Filling the hydraulic tank should not mean opening the housing. We need a filler neck from the tank's lid up through the roof.

Heights are from the lid's top face. The lid is 6 mm mild steel, and its hole will be cut to your bore. The roof's upper face is at 114, a 3 mm sheet with a 130 mm hole on the same axis. The breather cap fits over a neck of 120 outside diameter: it sits on the rim and its band clamps the uppermost 25 mm. There must be room to get at the band above the roof, and rain running over the roof must not reach the rim.

Someone will lean on it; allow 500 N sideways at the top. 20 a year.

The cap asks for a round outside of 120, which is a tube size, so the neck is a length sawn from S235 tube and welded on. Nothing has to be turned.

It is 164 long, so the rim stands 50 above the roof. The cap's band takes the upper 25, and the 25 below it leave room for the screw and keep water on the roof away from the joint. In the 130 hole the neck has 5 mm of air all round, so the housing can shift on the deck without pushing on the tank.

The wall is 6, like the lid, so that the weld heats both alike and an oil-tight seam is easier. Strength doesn't decide it: 500 N at 164 mm gives under 2 MPa. The 108 bore leaves plenty of room for a filling nozzle.

CAD program (OpenSCAD, mm):

```openscad
// Oil neck.

$fn = 192;

OIL_TANK_TOP = 2280;
NECK_D = 120;
LID_T = 6;
NECK_TOP = 2450;

eps = 0.1;

// A boss, bush or length of tube, standing on z = 0.
module sleeve(outside, bore, length) {
    difference() {
        cylinder(d = outside, h = length);
        translate([0, 0, -eps])
            cylinder(d = bore, h = length + 2 * eps);
    }
}

sleeve(NECK_D, NECK_D - 12, NECK_TOP - OIL_TANK_TOP - LID_T);
```
